In a robot's elbows and wrists, a separate bearing carries the arm and the servo should only turn it. Four of these parts per joint pass the torque from the servo's horn to the hub, yet leave the hub free to shift along the axis.

- Datum: the horn's flat face, z = 0.
- The horn has four M2.5 threads on a 14 mm circle.
- The hub has four reamed 5 mm holes on the same circle, from z 0.5 to z 6.
- Nothing may stand out beyond z 6, screw heads (4.5 mm across, 2.5 mm high) included.
- Stall torque: 4.1 N m, reversing.
- Rotary play below half a degree.
- Sixteen per robot, 800 a year.

Stall torque on a 7 mm radius, shared by four, is 4.1 / (4 × 0.007) = 146 N sideways on each. Screw threads should not rub in the hub's holes under that, so each screw gets a smooth steel sleeve.

Its outside is 4.97 mm. The 0.03 mm of play lets it slide, and at 7 mm radius that is a quarter of a degree. It is 3 mm long, of which 2.5 mm stands in the hub: 146 / (5 × 2.5) = 12 MPa of bearing pressure. With the screw head on top the stack ends at 5.5 mm, inside the hub.

The bore is 2.7 mm, loose on the screw. The hub can therefore set all four sleeves in their true places before the screws are tightened. After that only friction on the horn holds them: a slip of 0.1 mm each way would add 1.6 degrees of play. A class 8.8 screw tightened to 0.7 N m pulls with about 0.7 / (0.2 × 0.0025) = 1400 N, which at a friction of 0.15 holds 210 N against the 146 N. The screws must therefore get that torque.

For 800 a year I turn them from free-cutting bar, drill and part off in one chucking, so the bore runs true to the outside.

CAD program (FreeCAD, mm):

```python
"""Drive bush."""

import FreeCAD as App
import Part
from FreeCAD import Vector

SEAT_PLAY = 0.03
DRIVE_HOLE = 5
DRIVE_BUSH = (DRIVE_HOLE - SEAT_PLAY, 2.7, 3)


def sleeve(outer, inner, length):
    tube = Part.makeCylinder(outer / 2, length)
    bore = Part.makeCylinder(inner / 2, length + 2, Vector(0, 0, -1))
    return tube.cut(bore)


result = sleeve(*DRIVE_BUSH)
Part.show(result)
```
